It links a lock pin of an autoclave's lid to the cam ring that drives it. Heights are from the top of the carrier plate.

- Above: a lock pin, 11.9 mm across, axis at +11 mm, with an upright cross hole reamed to 5.97 mm. The follower must hold fast in it and not stand out at the top, as the pin slides in a close bore.
- Below: the plate lies from -6 to 0, the ring from -12 to -7. Each has an 8.3 mm slot.
- Two rollers turn on the follower, 8 mm outside, 6.04 mm bore: one 8 mm long in the ring, one 6 mm long in the plate. They must not drop off.
- It can only be fitted from below.
- If a pin strikes the vessel's flange, 60 N at the knob becomes 330 N along the radius, at the ring's mid-height.
- Damp heat above 100 °C.
- 9,000 a year.

One plain shank does both jobs. At 6.00 mm it presses into the 5.97 mm hole and leaves the rollers 0.04 mm to turn. Without a step it can be ground in one pass.

The shank is 30 mm long: 14 for the rollers, 5.5 up to the pin's underside and 10.5 inside the pin. It ends 1.5 mm short of the pin's top. A chamfer leads it into the hole. The head, 10 mm across and 3 thick, is wider than the 8 mm rollers and keeps them on.

If a pin strikes the flange, the shank bends where it enters the pin, 14.5 mm above the middle of the ring: 330 × 14.5 = 4.8 N·m. On 6 mm that is 226 MPa. Stainless 420, hardened to 50 HRC, bears several times as much, and its hard surface resists wear under the rollers.

At 9,000 a year, cold heading forms head and shank from wire with little waste. Grinding comes after hardening and removes any distortion.

The part in FreeCAD (millimetres):

```python
"""Follower. Pressed into the lock pin; two rollers turn on its ground shank, and its head keeps them on.

z = 0 is where the head meets the shank, 14.5 mm below the top of the carrier plate; z points up.
"""

import FreeCAD as App
import Part
from FreeCAD import Vector

FOLLOWER_D = 6
FOLLOWER_L = 30
FOLLOWER_HEAD = 10
FOLLOWER_HEAD_T = 3


def turned(*profile):
    points = [Vector(r, 0, z) for r, z in profile]
    section = Part.Face(Part.makePolygon(points + points[:1]))
    return section.revolve(Vector(0, 0, 0), Vector(0, 0, 1), 360)


def follower_profile():
    """The follower's half section."""
    r, head, end = FOLLOWER_D / 2, FOLLOWER_HEAD / 2, -FOLLOWER_HEAD_T
    return [(0, end), (head - 0.5, end), (head, end + 0.5), (head, 0), (r, 0), (r, FOLLOWER_L - 1),
            (r - 0.5, FOLLOWER_L), (0, FOLLOWER_L)]


result = turned(*follower_profile())
Part.show(result)
```
